A skimmer's pump draws seawater through this nozzle, and the jet must suck in air on its way. It sits for good in the outer end of a PVC barrel, 32 mm outside. From that end face, the barrel is bored 26.2 mm for 5.5 mm, then 21 mm. A 4 mm air hole enters from above at 10.5 mm, and the pump's intake, 19 mm in bore, begins at 31 mm. The pump moves an estimated 1,000 L/h, and air must still be drawn when the barrel's axis lies 154 mm under water. The mouth is open to the sump. It runs day and night, and 1,500 are needed a year.

The jet must be fast enough to pull air down 154 mm: √(2 x 9.81 x 0.154) = 1.74 m/s. That sets the throat. At 10 mm (78.5 mm²) it takes about 490 L/h, half of what the pump should move.

The nozzle is round throughout, so it is turned from PVC rod, which cements to the barrel.

- **Mouth:** 28 mm wide, narrowing at 35 degrees a side, to lead the water gradually into the throat.
- **Throat and tip:** the throat runs straight for 12 mm and ends 21 mm inside the barrel, 10 mm before the pump's intake.
- **Air room:** the tip is 13.5 mm outside in a 21 mm bore, which leaves a ring 3.75 mm wide. The air hole opens into it well behind the tip, so air spreads all round before it meets the jet.
- **Seat:** 26 mm across and 5 mm long, with 0.2 mm of play for cement. A 32 mm rim stops against the barrel's end and sets the depth.

CAD program (CadQuery, mm):

```python
"""Venturi nozzle."""

from math import radians, tan
import cadquery as cq

VENTURI_D = 32
BARREL_BORE = 21
MOUTH_D, MOUTH_L, MOUTH_ANGLE = 28, 4, 35
NOZZLE_SEAT, THROAT_D, TIP_D, NOZZLE_L = (26, 5), 10, 13.5, 25


def turned(*half_section):
    """A round piece about z, from the (diameter, z) corners of its section."""
    return (
        cq.Workplane("XZ")
        .polyline([(d / 2, z) for d, z in half_section])
        .close()
        .revolve(360, (0, 0), (0, 1))
    )


MOUTH_CONE = (MOUTH_D - THROAT_D) / 2 / tan(radians(MOUTH_ANGLE))
NOZZLE_OUTSIDE = [(TIP_D, NOZZLE_L - MOUTH_L), (TIP_D, MOUTH_CONE - MOUTH_L + 1), (BARREL_BORE - 1, NOZZLE_SEAT[1]), (NOZZLE_SEAT[0], NOZZLE_SEAT[1]),
                  (NOZZLE_SEAT[0], 0), (VENTURI_D, 0)]

result = turned(*NOZZLE_OUTSIDE, (VENTURI_D, -MOUTH_L), (MOUTH_D, -MOUTH_L), (THROAT_D, MOUTH_CONE - MOUTH_L), (THROAT_D, NOZZLE_L - MOUTH_L))
```
